This gear turns the rotor shaft of a small quadcopter. Heights are from the top of the shaft's flange, on which the gear sits.

- Shaft: knurled to 2.1 mm from 0 to 3.0 high, 2.0 mm above that. The flange is 3.2 mm across.
- Pinion: nylon, 9 teeth, module 0.35, 20°, profile shift +0.4, no backlash of its own, from -0.5 to 3.1 high, 11.725 from the shaft's axis.
- Reduction: between 6.3 and 6.6 to 1.
- Torque on the shaft: 8.8 mN·m at most, at up to 5,500 rpm.
- Room: radius 10.75 all round. The rotor's neck begins at a height of 4.0.
- Every gram costs flying time, and the gear must run true.
- 400,000 a year.

The centre distance leaves 67 teeth for the pair, so this gear has 58 and the ratio is 6.44. A shift of -0.4 balances the pinion's. The teeth are thinned by 0.1 mm, which is all the backlash in the pair. Tip diameter is 20.7 mm, inside the room given.

The tooth load is only 8.8 / 10.15 = 0.87 N, so a 2.5 mm face is ample and mass can go. The web is cut down to six spokes 1.3 mm thick, inside a rim with about 1.1 mm below the teeth.

Acetal is slippery, stable in damp air and runs well on nylon. The mould is gated on the hub's end, so the plastic reaches all six spokes alike and the rim stays round.

The hub is taller than the rim, 3.4 mm, to use the whole knurl and still clear the rotor's neck. Its bore is 2.04 mm, 0.06 mm tight on the knurl, with a countersink below to start the press.

CAD program (CadQuery, mm):

```python
"""Main gear. The top of the shaft's flange, on which it sits, is at z = 29.8."""

import math
import cadquery as cq

POST_DRAFT = 0.8
MODULE = 0.35
GEAR_TEETH = 58
SHIFT = 0.4
BACKLASH = 0.1
GEAR_Z, GEAR_W, GEAR_HUB_TOP, RIM_D = 29.8, 2.5, 33.2, 16.8
KNURL_D = 2.1
GEAR_PRESS = 0.06


def tan(degrees):
    return math.tan(math.radians(degrees))


def polar(radius, degrees):
    return radius * math.cos(math.radians(degrees)), radius * math.sin(math.radians(degrees))


def post(d, root, tip):
    """A boss or a core pin along z, d across at its tip and wider at its root."""
    high = abs(tip - root)
    return cq.Solid.makeCone(
        d / 2 + high * tan(POST_DRAFT), d / 2, high, cq.Vector(0, 0, root), cq.Vector(0, 0, tip - root)
    )


def teeth(plane, count, shift, backlash):
    """Involute spur teeth of 20 degrees, the first on +x."""
    pitch = MODULE * count / 2
    base, tip, root = pitch * math.cos(math.radians(20)), pitch + MODULE * (1 + shift), pitch - MODULE * (1.25 - shift)
    thick = MODULE * (math.pi / 2 + 2 * shift * tan(20)) - backlash

    def involute(r):
        a = math.acos(min(base / r, 1))
        return math.tan(a) - a

    def half(r):
        return math.degrees(thick / (2 * pitch) + involute(pitch) - involute(r))

    middle, step = (root + tip) / 2, 360 / count
    outline = plane.moveTo(*polar(root, -half(root)))
    for turn in (k * step for k in range(count)):
        outline = (
            outline.threePointArc(polar(middle, turn - half(middle)), polar(tip, turn - half(tip)))
            .lineTo(*polar(tip, turn + half(tip)))
            .threePointArc(polar(middle, turn + half(middle)), polar(root, turn + half(root)))
        )
        if turn < 360 - 1.5 * step:
            outline = outline.lineTo(*polar(root, turn + step - half(root)))
    return outline.close()


base_plane = cq.Workplane("XY", origin=(0, 0, GEAR_Z))

spokes = base_plane.polarArray(5, 0, 360, 6).rect(7.6, 1.3).extrude(1.3)

gear = (
    teeth(cq.Workplane("XY", origin=(0, 0, GEAR_Z)), GEAR_TEETH, -SHIFT, BACKLASH)
    .extrude(GEAR_W)
    .cut(post(RIM_D, GEAR_Z + GEAR_W + 0.1, GEAR_Z - 0.1))
    .union(spokes)
    .union(post(4.6, GEAR_Z, GEAR_HUB_TOP))
    .faces("<Z")
    .workplane(origin=(0, 0, GEAR_Z))
    .cskHole(KNURL_D - GEAR_PRESS, KNURL_D + 0.5, 90)
)

result = gear
```
